The rotor of a flail mulcher needs a body that carries its hinged blades. Datum: the rotor's axis and this part's middle.

- Fifteen blade pairs at 52 mm spacing hang on lugs that are welded to the part. Their pins lie 68 mm from the axis, and a blade's tail can swing to 49 mm from it.
- The liners of the head's side walls are 794 mm apart.
- At each end two discs of 80.7 mm diameter, 8 mm thick, centre a shaft stub. They start 300 and 376 mm from the middle. A lug of the second blade pair from each end stands over the inner disc, and covers 30° of the tube to each side of its pin.
- Bearings are 848 mm apart. Speed is 2,987 rpm, peak torque 32.5 N m.
- If one blade pair is lost, the imbalance is 2,940 N, at worst at mid-span.
- Stones and wet cuttings strike it. 300 a year.

The blades' pull, not torque, loads this part. If a pair is lost, 2,940 N at the middle of 848 mm gives 623 N m. The other pairs balance only as a whole, and bend the tube between them: with its lugs and bolt each pulls about 4,500 N, and their angles and spacing give that an arm of up to 137 mm, or 617 N m. Together that is at most 1,240 N m. Seamless tube of 88.9 x 4 mm has a section modulus of 21,700 mm³, so the stress is at most 57 MPa. The wall is thicker than that asks, because thirty lugs are welded to it and stones hit it.

The diameter fits between its neighbours. Its radius of 44.5 mm leaves 4.5 mm to the blades' tails, and its 80.9 mm bore takes the discs with 0.2 mm of play, but only at nominal size. The mill's tolerance, about 1% on the diameter and 10% on the wall, can shift the bore by over 1 mm, so the discs must be turned to 0.2 mm under the bore of their own tube. S355 welds well.

The tube is sawn to 776 mm, which leaves 9 mm to the liner at each end. The outer discs can be welded from the end, but the inner ones can't be reached. Three 12 mm holes are therefore drilled round the tube over each, 84 mm from the ends, and the disc is plug-welded through them.

The model, in build123d:

```python
"""Rotor tube. It lies along z from its left end; the brief's datum, its middle, is at z = 388."""

import math
from build123d import *

SIDES = (-1, 1)  # left, right
ROTOR_TUBE, ROTOR_Y, DISC_T, DISC_Y = (88.9, 4), 388, 8, (300, 376)
PLUG_WELD_D = 12
STATIONS, STATION_PITCH, STATION_START = 15, 52, -96
STAR, STATION_TURN, STAR_TURN = 5, -144, -120  # three stars of five: one flail strikes every 24 degrees, and forces and couples cancel


def polar(centre, radius, angle):
    return (centre[0] + radius * math.cos(math.radians(angle)), centre[1] + radius * math.sin(math.radians(angle)))


def rod(a, b, d):
    run = Vector(b) - Vector(a)
    return Solid.make_cylinder(d / 2, run.length, Plane(a, z_dir=run))


def round_tube(d, wall, length):
    with BuildPart() as tube:
        with BuildSketch():
            Circle(d / 2)
            Circle(d / 2 - wall, mode=Mode.SUBTRACT)
        extrude(amount=length)
    return tube.part


FLAILS = [((k - (STATIONS - 1) / 2) * STATION_PITCH, STATION_START + k % STAR * STATION_TURN + k // STAR * STAR_TURN, -1 if k < STATIONS / 2 else 1) for k in range(STATIONS)]  # place along the axis from the middle, angle as seen from the left end, the bolt head's side
PLUG_WELDS = [(ROTOR_Y + s * (DISC_Y[0] + DISC_T / 2), polar((0, 0), 1, turn - FLAILS[k][1])) for s, k in zip(SIDES, (1, -2)) for turn in (60, 180, 300)]  # z, the way out

with BuildPart() as tube:
    add(round_tube(*ROTOR_TUBE, 2 * ROTOR_Y))
    add([rod((0, 0, z), (x * ROTOR_TUBE[0], y * ROTOR_TUBE[0], z), PLUG_WELD_D) for z, (x, y) in PLUG_WELDS], mode=Mode.SUBTRACT)

result = tube.part
```
